A thin steel cover closes the box in the robot's base that holds the encoder board and its battery. We need the seal between cover and casting, good for IP40 and for being opened every two years.

Heights are from the base's underside. The casting's flat face is 260 mm wide at 10 mm up and narrows to 252 mm at 160 mm. Its mouth is 216 mm wide, from 28 to 142 mm up, with 16 mm corners. Six M6 screws pass at 117 mm either side of centre, 32 and 138 mm up, and on the centre line at 19 and 151 mm. Round each sits a steel ring, 10 mm across and 2 mm thick, that stops the cover. 300 a year.

A thin cover bows between its screws, so the seal must be soft. Closed-cell foam, 3 mm thick, is squeezed to the rings' 2 mm. That third of its height makes up for the bow, and the rings stop anyone from crushing it.

The outline follows the casting's face and the opening follows the mouth, so the foam uses all the land there is: 22 mm at the foot of the sides, 18 mm above and below.

The screw holes are 9.6 mm, 0.4 mm under the rings. The foam grips them, and seal and rings go on as one piece. Beside the holes at least 4.2 mm of foam remains.

It is die-cut in one stroke from sheet; a steel-rule die is cheap enough for 300 a year.

The part in CadQuery (millimetres):

```python
"""Battery gasket."""

import math
import cadquery as cq

DRAFT = 1.5
FOOT_RELIEF = 10
SIDE_BOX = (130, 372, 160)
BOX_WALL = 22
GASKET_T, GASKET_RING = 3, (10, 2)  # foam, squeezed down to a steel ring at each screw

LEAN = math.tan(math.radians(DRAFT))


def box_screws(box):
    """Places of the screws round the mouth of a box on the base."""
    half, _, top = box
    return [(way * (half - 13), z) for way in (1, -1) for z in (FOOT_RELIEF + 22, top - 22)] + [(0, FOOT_RELIEF + 9), (0, top - 9)]


def box_corners(half, top):
    narrow = half - (top - FOOT_RELIEF) * LEAN
    return [(-half, FOOT_RELIEF), (half, FOOT_RELIEF), (narrow, top), (-narrow, top)]


def box_mouth(half, top, t):
    low, high = FOOT_RELIEF + 18, top - 18
    return (
        cq.Workplane("XY")
        .center(0, (low + high) / 2)
        .rect(2 * (half - BOX_WALL), high - low)
        .extrude(t)
        .edges("|Z")
        .fillet(16)
    )


LID_R, GASKET_HOLE = 4, GASKET_RING[0] - 0.4

box = SIDE_BOX

half, _, top = box
gasket = (
    cq.Workplane("XY")
    .polyline(box_corners(half, top))
    .close()
    .extrude(GASKET_T)
    .edges("|Z and <Y")
    .fillet(LID_R)
    .edges("|Z and >Y")
    .fillet(16)
    .faces(">Z")
    .workplane(origin=(0, 0, GASKET_T))
    .pushPoints(box_screws(box))
    .hole(GASKET_HOLE)
    .cut(box_mouth(half, top, GASKET_T))
)

result = gasket
```
